This part carries a DIN rail between two side channels and is clamped to them at any depth. All positions are in mm from the middle of its front face.

- Channels: inside walls at ±219.5, flanges at ±41 in height, reaching in to ±208. It slides on these.
- Rail on the front: 27 high at its back, 35 over its lips. M5 screws at ±127.5, mid-height. A lighter spare rail uses M4 screws at ±110.
- Clamp bolts: M6 with 6.4 square neck, through each side at mid-height, 30.5 back. Allow a second pair at 84.
- At the rear stop, frame lips stand 37.5 back, within ±207.5 across and beyond ±35.5 in height.
- Reach back: 140 at most.
- Plugs 14 thick pass above and below the rail.
- Earth: the rail is earthed through this part, from its M5 screws to the wing nuts on the clamp bolts.

Loads: 123 N hanging 57.5 in front of the face, or a 200 N push on the rail. Dry cabinets, 2,000 a year.

Plugs need openings, and the hanging load needs metal between them. Two rows of five windows, 67 x 22 mm, leave 16 mm free beyond the rail's lips and eight posts 15 mm wide. The load's 7,070 Nmm, if eight share it evenly, gives 88 MPa in 2 mm sheet. In 1.5 mm it would be 157 MPa, above what DC01 guarantees. The M5 screws each have one post above them and one below; these four may take more, so a load test is due.

The part is laser cut and folded, with open corners. Flanges 11.5 mm deep stiffen the face against the push. The wings reach 104 mm back and take both pairs of square holes, 7 mm for the 6.4 mm necks. Their own flanges are 8.5 mm wide and pass the frame lips with 3 mm to spare.

At 438 x 81 mm the panel has 1 mm of play in all across, and 1 mm in height, for coating and bends. Two millimetres hold only 2.5 pitches of M5, so those holes are 6.4 mm for clinch nuts. The lighter rail's M4 threads are tapped directly. For the earth path, the clinch nuts are pressed in before the panel is painted, and a patch 16 mm wide under each wing nut is kept free of paint.

The model, in FreeCAD:

```python
"""Cross panel. Origin: middle of the front face. Flanges and wings point to +y."""

import math

import FreeCAD as App
import Part
from FreeCAD import Vector

T = 1.5
TIP_R = 2
FRAME_W = 442  # over the outsides of the two channels, whose sheet is T thick
PANEL_T = 2  # the posts between the windows carry the devices' overhang
PANEL_BEND_R = 1
PANEL_R = PANEL_BEND_R + PANEL_T
SIDE_PLAY = 0.5  # for coat, bends and welds; the wing nuts draw it shut
PANEL_W = FRAME_W - 2 * (T + SIDE_PLAY)
PANEL_H = 81
PANEL_FLANGE = 11.5
CORNER_GAP = 1.5
WING_L = 104
WING_FLANGE = 8.5
SQUARE = 7
SQUARE_Y = (30.5, 84)
WINDOWS = 5
WINDOW_L, WINDOW_H, WINDOW_R = 67, 22, 4
WINDOW_PITCH, WINDOW_ROWS = 82, 45
SCREW_SPAN = 255  # also takes stock rail with slots 5.3 x 15 at 25
MINI_THREAD, MINI_SPAN = 4, 220  # for a miniature rail TH 15-5.5 to IEC 60715, slots at 20
CLINCH_HOLE = 6.4
SIDES = (-1, 1)

ORIGIN = Vector(0, 0, 0)
X, Y, Z = Vector(1, 0, 0), Vector(0, 1, 0), Vector(0, 0, 1)


def bent_section(width, flange, t=PANEL_T, r=PANEL_BEND_R):
    """Section of a sheet bent to a channel, in XY: web along x from y = 0, flanges to +y."""
    x, outer = width / 2, r + t
    c = x - outer  # the bends' centres are at (-c, outer) and (c, outer)
    s = math.sqrt(0.5)

    def line(x1, y1, x2, y2):
        return Part.LineSegment(Vector(x1, y1, 0), Vector(x2, y2, 0)).toShape()

    def bend(side, radius):
        return Part.Arc(
            Vector(side * (c + radius), outer, 0),
            Vector(side * (c + radius * s), outer - radius * s, 0),
            Vector(side * c, outer - radius, 0),
        ).toShape()

    edges = [
        line(-x, flange, -x, outer),
        bend(-1, outer),
        line(-c, 0, c, 0),
        bend(1, outer),
        line(x, outer, x, flange),
        line(x, flange, x - t, flange),
        line(x - t, flange, x - t, outer),
        bend(1, r),
        line(c, t, -c, t),
        bend(-1, r),
        line(t - x, outer, t - x, flange),
        line(t - x, flange, -x, flange),
    ]
    return Part.Face(Part.Wire(edges))


edge_z = (PANEL_H - PANEL_T) / 2

# Face and wings
plan_h = PANEL_H - 2 * PANEL_R
plan = bent_section(PANEL_W, WING_L).translated(Vector(0, 0, -plan_h / 2)).extrude(Vector(0, 0, plan_h))

# Flanges that stiffen the face
front_w = PANEL_W - 2 * PANEL_R
front = bent_section(PANEL_H, PANEL_FLANGE).rotated(ORIGIN, Y, -90)
front = front.translated(Vector(-front_w / 2, 0, 0)).extrude(Vector(front_w, 0, 0))

# Flanges on which the wings run in the brackets
wing_y = PANEL_FLANGE + CORNER_GAP
wing = bent_section(PANEL_H, WING_FLANGE).rotated(ORIGIN, Z, 90).rotated(ORIGIN, X, 90)
wing = wing.translated(Vector(PANEL_W / 2, wing_y, 0)).extrude(Vector(0, WING_L - wing_y, 0))

panel = plan.fuse([front, wing, wing.mirror(ORIGIN, X)]).removeSplitter()

# Reliefs at the four corners
relief_l, relief_w, relief_h = 2 * (PANEL_R + PANEL_T), 2 * (PANEL_FLANGE + CORNER_GAP), 2 * PANEL_R + PANEL_T
relief = Part.makeBox(relief_l, relief_w, relief_h, Vector(-relief_l / 2, -relief_w / 2, -relief_h / 2))
relief = relief.makeFillet(PANEL_T / 2, relief.Edges)
reliefs = [relief.translated(Vector(x * PANEL_W / 2, 0, z * PANEL_H / 2)) for x in SIDES for z in SIDES]
panel = panel.cut(reliefs).removeSplitter()

tips = [
    e
    for e in panel.Edges
    if isinstance(e.Curve, Part.Line)
    and abs(e.Curve.Direction.z) > 0.999
    and abs(abs(e.CenterOfMass.z) - edge_z) < 0.01
]
panel = panel.makeFillet(TIP_R, tips)

# Cable windows, holes for the clinch nuts and threads for the miniature rail
window = Part.makeBox(WINDOW_L, PANEL_T, WINDOW_H, Vector(-WINDOW_L / 2, 0, -WINDOW_H / 2))
window = window.makeFillet(WINDOW_R, [e for e in window.Edges if abs(e.Length - PANEL_T) < 0.01])
holes = [
    window.translated(Vector((i - (WINDOWS - 1) / 2) * WINDOW_PITCH, 0, z * WINDOW_ROWS / 2))
    for i in range(WINDOWS)
    for z in SIDES
]
for x in SIDES:
    holes.append(Part.makeCylinder(CLINCH_HOLE / 2, PANEL_T, Vector(x * SCREW_SPAN / 2, 0, 0), Y))
    holes.append(Part.makeCylinder(MINI_THREAD / 2, PANEL_T, Vector(x * MINI_SPAN / 2, 0, 0), Y))

# Square holes for the bolts
for y in SQUARE_Y:
    holes.append(Part.makeBox(PANEL_W, SQUARE, SQUARE, Vector(-PANEL_W / 2, y - SQUARE / 2, -SQUARE / 2)))

result = panel.cut(holes)
Part.show(result)
```
